- Three painted sheet lids, 1.5 mm thick, meet in a T on top of a carrier's hood. This part holds them level with each other.
- Datum: the rear edge of the front lid, on the centreline. The part is fixed for good under that lid, which reaches 25.5 mm forward.
- The left and right lids begin 1 mm behind the datum and meet on the centreline with a 2 mm gap. They slide in from the sides, over the part.
- Each has a 5.5 mm hole, 21 mm behind the datum and 12 mm from the centreline, for an M4 screw from above.
- Someone may press on the joint with 100 N.
- The lids come off for service, so the threads must last. 120 a year.

The side lids slide over this part, so its top must be flat, with nothing standing up. A plain plate does that: S235, laser-cut, 52 x 68 mm, with 6 mm corners that don't catch the lids.

It lies 17 mm under the front lid, where it is welded, and reaches 35 mm back under the other two. The width gives each side lid about 33 mm to rest on.

I choose 4 mm for the threads. M4 then has nearly six turns, where a sheet as thin as the lids would have two. Strength follows: 100 N at the free edge gives 3.5 N m, and over 68 x 4² / 6 = 181 mm³ that is 19 MPa. The two threads are 24 mm apart, one for each lid, and the lids' wider holes take up the scatter of the welding.

The model, in build123d:

```python
"""Cover tab. Welded under the front lid; both side lids slide over it, and are screwed to it.
Here +x points forward, the datum (the front lid's rear edge) lies at x = 321, and z = 0 is the tab's underside."""

from build123d import *

def pair(x, y, centre=(0, 0)):
    return [(centre[0] + x, centre[1] + y), (centre[0] - x, centre[1] - y)]


def mirrored(points):
    """A whole outline from its half on the +y side."""
    return [*points, *((x, -y) for x, y in reversed(points))]


TAB_X, TAB_T, TAB_W, TAB_REACH, TAB_SCREW_Y = 300, 4, 68, (286, 338), 12  # TAB_X is the screws' place, TAB_REACH the rear and the front edge
UP = (Align.CENTER, Align.CENTER, Align.MIN)


def rod(d, z0, z1, places=((0, 0),), mode=Mode.ADD):
    with Locations(*((x, y, z0) for x, y in places)):
        Cylinder(d / 2, z1 - z0, align=UP, mode=mode)


def holes(d, z0, z1, places=((0, 0),)):
    rod(d, z0, z1, places, Mode.SUBTRACT)


def outline(points, radius=0):
    """A polygon; radius is one for all corners, or one for each."""
    radii = radius if isinstance(radius, list) else [radius] * len(points)
    with BuildSketch(mode=Mode.PRIVATE) as sketch:
        turning = sum(a[0] * b[1] - a[1] * b[0] for a, b in zip(points, [*points[1:], points[0]]))
        Polygon(*(points if turning > 0 else points[::-1]), align=None)
        for (x, y), r in zip(points, radii):
            if r:
                fillet(sketch.vertices().sort_by_distance((x, y, 0))[0], r)
    return sketch.sketch


with BuildPart() as part:
    extrude(outline(mirrored([(x, TAB_W / 2) for x in TAB_REACH]), 6), TAB_T)
    holes(4, 0, TAB_T, pair(0, TAB_SCREW_Y, (TAB_X, 0)))

result = part.part
```
